Microplates of 127.76 x 85.48 x 14.35 mm, stacking at 13 mm pitch, stand 20 high in a removable magazine, held at each end by an upright guide that is open toward the other one; 2,000 guides are needed a year. From the stack's centre and the top of the end bars on which the guides stand, M3 threads lie 46 and 64 mm along the plate and 53.5 mm to either side, and an M4 pivot for the carrying handle belongs at the middle of the end face, 283 mm up, with nothing standing into the bore. The lowest plate rests 12 mm below the bars' top on pawls 23 to 25 mm either side of the middle, which it must meet centred, plates also rise into the stack from below, other parts begin 33 mm down, and each guide carries half of a 26.4 N magazine.

The guide wraps a plate's end and two corners, so it is a C-shaped channel, laser-cut from 2 mm 5052-H32, bent and brushed. The bore is 128.8 x 87.5 mm, which leaves a plate 1 mm of play in length and 2 mm in width. The sides reach 27 mm round the corners; between two channels 79 mm stays open for fingers.

The top is 294 mm above the bars, over the handle's pivot and well over 20 plates, which end at 249 mm.

A tongue 40 mm wide runs down between the pawls, 3 mm clear of them. It keeps the lowest plate centred, and its last 10 mm flare outward by 12 degrees to lead a rising plate in.

Feet bent outward from the sides take four M3 screws outside the bore. At the pivot a 7.37 mm hole takes a flush clinch nut, since 2 mm of sheet gives M4 under three turns.

A window of 41 x 182 mm shows the stack and saves 40 g.

The model, in FreeCAD:

```python
"""Channel. x and y count from the stack's centre; the top of the end bars is at z = 188."""

import math
import FreeCAD as App
import Part
from FreeCAD import Vector

BOTH = (-1, 1)
FLUSH_NUT = 7.37
Z_STACK = 176  # underside of a stack, on the pawls
MAG_T, BORE_L, BORE_W, MAG_LIP, MAG_Z0, MAG_Z1 = 2, 128.8, 87.5, 27, 188, 482
MAG_X, MAG_Y = BORE_L / 2 + MAG_T, BORE_W / 2 + MAG_T
MAG_WINDOW, MAG_WINDOW_Z, FOOT_X, FOOT_Y = (41, 182), 310, (46, 64), 53.5
TONGUE_Z, FLARE, FLARE_L = Z_STACK - 5, math.radians(12), 10
HANDLE_Z = 471
CLEARANCE = {2: 2.4, 2.5: 2.9, 3: 3.4, 4: 4.5, 5: 5.5}


def block(x0, x1, y0, y1, z0, z1):
    corner = Vector(min(x0, x1), min(y0, y1), min(z0, z1))
    return Part.makeBox(abs(x1 - x0), abs(y1 - y0), abs(z1 - z0), corner)


def strip(points, along, t):
    """Sheet that is bent along this middle line, with an inner radius of one thickness."""
    radius = t + t / 2
    normal = Vector(along).normalize()
    legs = [(b - a).normalize() for a, b in zip(points, points[1:])]
    sides, starts, ends = [], [], []
    for offset in (-t / 2, t / 2):
        start = points[0] + normal.cross(legs[0]) * offset
        starts.append(start)
        side = []
        for p, d0, d1 in zip(points[1:-1], legs, legs[1:]):
            half = d0.getAngle(d1) / 2
            setback = radius * math.tan(half)
            inward = (d1 - d0).normalize()
            a = p - d0 * setback + normal.cross(d0) * offset
            middle = p + inward * (radius / math.cos(half) - radius) + normal.cross((d0 + d1).normalize()) * offset
            b = p + d1 * setback + normal.cross(d1) * offset
            side += [Part.LineSegment(start, a).toShape(), Part.Arc(a, middle, b).toShape()]
            start = b
        end = points[-1] + normal.cross(legs[-1]) * offset
        side.append(Part.LineSegment(start, end).toShape())
        sides.append(side)
        ends.append(end)
    edges = sides[0] + [Part.LineSegment(*ends).toShape()] + sides[1][::-1] + [Part.LineSegment(*starts).toShape()]
    return Part.Face(Part.Wire(edges)).extrude(along)


x, y, lip, z = MAG_X - MAG_T / 2, MAG_Y - MAG_T / 2, MAG_X - MAG_LIP, MAG_Z0 + 2 * MAG_T

channel = strip([Vector(lip, -y, z), Vector(x, -y, z), Vector(x, y, z), Vector(lip, y, z)], Vector(0, 0, MAG_Z1 - z), MAG_T)
corners = [e for e in channel.Edges if e.CenterOfMass.x < lip + 0.01 and e.CenterOfMass.z > MAG_Z1 - 0.01]
channel = channel.makeFillet(12, corners)

parts = [block(BORE_L / 2, MAG_X, -33, 33, 184, z)]
tongue = [Vector(x + FLARE_L * math.sin(FLARE), -20, TONGUE_Z - FLARE_L * math.cos(FLARE)), Vector(x, -20, TONGUE_Z), Vector(x, -20, z)]
parts.append(strip(tongue, Vector(0, 40, 0), MAG_T))  # centres the lowest plate on the pawls, and leads a rising one in
for j in BOTH:  # feet
    foot = [Vector(lip, j * y, z + 5), Vector(lip, j * y, MAG_Z0 + MAG_T / 2), Vector(lip, j * 58, MAG_Z0 + MAG_T / 2)]
    parts.append(strip(foot, Vector(60 - lip, 0, 0), MAG_T))
    parts.append(block(59, 73, j * 49.5, j * 58, MAG_Z0, MAG_Z0 + MAG_T))
channel = channel.multiFuse(parts).removeSplitter()

width, height = MAG_WINDOW
window = block(MAG_X - MAG_T, MAG_X, -width / 2, width / 2, MAG_WINDOW_Z - height / 2, MAG_WINDOW_Z + height / 2)
window = window.makeFillet(6, [e for e in window.Edges if abs(e.Length - MAG_T) < 0.01])
channel = channel.cut(window)

for foot_x in FOOT_X:
    for j in BOTH:
        channel = channel.cut(Part.makeCylinder(CLEARANCE[3] / 2, 8, Vector(foot_x, j * FOOT_Y, MAG_Z0 + MAG_T - 8)))
channel = channel.cut(Part.makeCylinder(FLUSH_NUT / 2, 6, Vector(MAG_X - MAG_T, 0, HANDLE_Z), Vector(1, 0, 0)))

result = channel.removeSplitter()
Part.show(result)
```
